This shaft turns the lower roller of a sanding belt, driven at its left end by a coupling at 1,720 rpm and 6.1 N m. All positions are from the roller's middle, positive to the right.

- Roller: 155 mm long, bore 18 mm, held by M8 set screws at -50 and +50.
- Bearings 15 x 35 x 11 mm: the left one from -97 to -86 locates the shaft; the right one from 86.5 to 97.5 floats 0.5 mm each way in its housing. Both are to be tight on the shaft.
- Coupling hub: bore 15 mm, from -121 to -104, with a 5 x 5 x 16 mm parallel key. It must slide on by hand.
- On assembly the shaft passes through 28 mm holes and the roller, from the right.
- The belt pulls sideways on the roller, 64 mm in diameter, with 295 N at rest. At full torque the drag of the work adds 6.1 / 0.032 = 191 N, which makes 486 N.
- Yearly need: 1,500.

Bending settles the main diameter. If all 486 N acted at mid-span between bearings 183.5 mm apart, the moment would be 486 x 183.5 / 4 = 22.3 N m. At 17.95 mm, a sliding fit in the roller, that is only 39 MPa. C45 bar is ample, and takes a good ground finish.

The body ends in shoulders at -86 and 86.5, against which the bearings seat. Their journals are ground to 15.01 mm for a press fit. From -99 outward the shaft drops to 14.98 mm, so the hub slides on and the left bearing passes this length without force. No diameter exceeds the body's, so the shaft goes in from the right.

A 5 mm keyway, 3 mm deep, is milled under the hub. Two flats at ±50 mm give the roller's set screws a seat, so that they carry the torque and don't raise burrs that would jam the bore.

The model, in CadQuery:

```python
"""Drive shaft. Journals for two bearings 6202, a keyway for the coupling and flats for the roller's set screws"""

import cadquery as cq

KEY_L = 16
PLATEN_HALF = 86
END_FLOAT = 0.5  # the left bearing locates the shaft; the right one floats so far each way in its housing
DRIVE_BODY = 17.95
DRIVE_END = -125
SET_SCREW_Z = 50
KEY_Z = -113
HUB_SEAT = 14.98
DRIVE_JOURNAL = 15.01


def turned(profile):
    """Revolves a profile of (radius, z) about z."""
    return cq.Workplane("XZ").polyline(profile).close().revolve(360, (0, 0), (0, 1))


DRIVE_SHOULDERS, JOURNAL_FROM = (-PLATEN_HALF, PLATEN_HALF + END_FLOAT), -PLATEN_HALF - 13

body, r, hub, (left, right) = DRIVE_BODY / 2, DRIVE_JOURNAL / 2, HUB_SEAT / 2, DRIVE_SHOULDERS
shaft = turned([(0, DRIVE_END), (7, DRIVE_END), (hub, DRIVE_END + 0.5), (hub, JOURNAL_FROM), (r, JOURNAL_FROM), (r, left), (body, left), (body, right),
                (r, right), (r, right + 10.5), (7, right + 11), (0, right + 11)])
keyway = cq.Workplane("YZ").workplane(offset=4.5).center(0, KEY_Z).slot2D(KEY_L, 5, 90).extrude(5)
flats = (
    cq.Workplane("XZ")
    .pushPoints([(body, s * SET_SCREW_Z) for s in (-1, 1)])
    .box(2 * (body - 7.5), 12, DRIVE_BODY)
)

result = shaft.cut(keyway).cut(flats)
```
